Top connector of a prosthetic knee: the thigh socket's receiver clamps on it and is tilted on it for alignment. Datum: the knee head's flat top, on the leg's axis.
- Receiver: a spherical seat of 25 mm radius, touching between 26 and 34 mm diameter. Four M8 set screws at 90 degrees press on faces that lean out 14 degrees from a 12 mm square neck, 8 mm above the datum. It must tilt 5 degrees each way.
- Head: a slot 12.4 mm wide and 14.3 deep, ending 18.3 mm ahead of the axis in 4.2 mm corners. Two 6 mm cross holes pass through it, 7 mm down, 5.5 behind and 12 ahead of the axis.
- A moving rod end works from 12.3 mm behind the axis rearward.
- Loads: 154 N m fore and aft each step, 6,250 N down once, and the leg's twist.
- Sweat and rain. 400 a year.

The step load decides this part. The receiver bears on the dome's rim about 17 mm out, so 154 N m pulls the neck with some 9 kN, or about 51 MPa over 13.3 mm square, before bending at its corners. I use stainless 420, toughened and passivated, and run each face out in a 2 mm radius, because the corners are where a crack would start.

At 5 degrees of tilt the seat reaches out to 37 mm on the sphere, so I turn the dome to 38. Below it a milled tongue, 12.36 mm thick, fills the slot and takes the twist on its flanks. It ends 11.5 mm behind the axis, clear of the rod end. Two reamed 6 mm holes take cross pins. They are 17.5 mm apart, so each pin sees at most 8.8 kN, or 155 MPa in double shear. The dome is turned first; the four faces are then milled square to the tongue.

The model, in OpenSCAD:

```openscad
/*
Knee pyramid.

The origin is on the leg's axis at the neck, 8 mm above the knee head's flat top; x points forward, y to the wearer's left, z up.
HEAD_TOP, KNEE_NECK and the heights in CROSS_PINS count from the knee's axis.
*/

$fn = 96;
eps = 0.01;

LEAD = 0.4;  // lead-in chamfer of bores and shaft ends
PLAY = 0.04;  // slip and running fits, taken off the shaft unless that is a standard part
HEAD_TOP = 27;
NECK_W = 12;
PYRAMID_H = 11;
PYRAMID_LEAN = 14;
PYRAMID_D = 22;
DOME_R = 25;
ROOT_Z = 1;  // each face runs out in a radius, into a floor that is square to it
ROOT_R = 2;
SPHERE_D = 38;  // the receiver's seat stays on the sphere through 6.6 degrees each way
KNEE_DOME_H = 8;
TONGUE = [-11.5, 18];  // from rear to front, under the knee's pyramid
TONGUE_W = 12.4;
TONGUE_L = 14;
TONGUE_R = 4.5;
CROSS_PIN_D = 6;
CROSS_PIN_X = [-5.5, 12];
CROSS_PIN_DROP = 7;
KNEE_NECK = HEAD_TOP + KNEE_DOME_H;

CROSS_PINS = [for (x = CROSS_PIN_X) [x, HEAD_TOP - CROSS_PIN_DROP]];

function dome_z(d) = sqrt(DOME_R^2 - d^2 / 4) - sqrt(DOME_R^2 - PYRAMID_D^2 / 4);

DOME_STEPS = 24;
DOME = [
    for (i = [0:DOME_STEPS])
        let (
            rim = asin(SPHERE_D / 2 / DOME_R),
            neck = asin(PYRAMID_D / 2 / DOME_R),
            r = DOME_R * sin(rim + (neck - rim) * i / DOME_STEPS)
        )
        [r, dome_z(2 * r)],
    [PYRAMID_D / 2, PYRAMID_H - 0.6],
    [PYRAMID_D / 2 - 0.6, PYRAMID_H],
    [0, PYRAMID_H]
];
KNEE_PYRAMID = concat([[0, -KNEE_DOME_H], [SPHERE_D / 2, -KNEE_DOME_H]], DOME);

// How far a pyramid's face lies from its axis.
function face_x(z) = NECK_W / 2 + z * tan(PYRAMID_LEAN);

module pyramid(profile) {
    difference() {
        rotate_extrude() polygon(profile);
        for (turn = [0:90:270])
            rotate([0, 0, turn])
                translate([face_x(ROOT_Z), 0, ROOT_Z])
                    rotate([0, PYRAMID_LEAN, 0])
                        rotate([90, 0, 0])
                            linear_extrude(2 * PYRAMID_D, center = true)
                                offset(r = ROOT_R)
                                    translate([ROOT_R, ROOT_R])
                                        square(PYRAMID_D - 2 * ROOT_R);
    }
}

module tongue_outline(inset = 0) {
    w = TONGUE_W - PLAY - 2 * TONGUE_R;
    offset(r = TONGUE_R - inset)
        translate([TONGUE[0] + TONGUE_R, -w / 2])
            square([TONGUE[1] - TONGUE[0] - 2 * TONGUE_R, w]);
}

// The tongue squares it to the knee's axis and takes the leg's twist.
module tongue() {
    translate([0, 0, -KNEE_DOME_H - TONGUE_L])
        hull() {
            linear_extrude(TONGUE_L + eps) tongue_outline(LEAD);
            translate([0, 0, LEAD])
                linear_extrude(TONGUE_L - LEAD + eps) tongue_outline();
        }
}

// A reamed bore along z, with its lead-in at the origin.
module bore(d, depth, lead) {
    rotate_extrude()
        polygon([
            [0, -2],
            [d / 2 + lead, -2],
            [d / 2 + lead, 0],
            [d / 2, lead],
            [d / 2, depth],
            [0, depth]
        ]);
}

difference() {
    union() {
        pyramid(KNEE_PYRAMID);
        tongue();
    }
    for (pin = CROSS_PINS)
        translate([pin[0], -TONGUE_W / 2, pin[1] - KNEE_NECK])
            rotate([-90, 0, 0])
                bore(CROSS_PIN_D, TONGUE_W, LEAD);
}
```
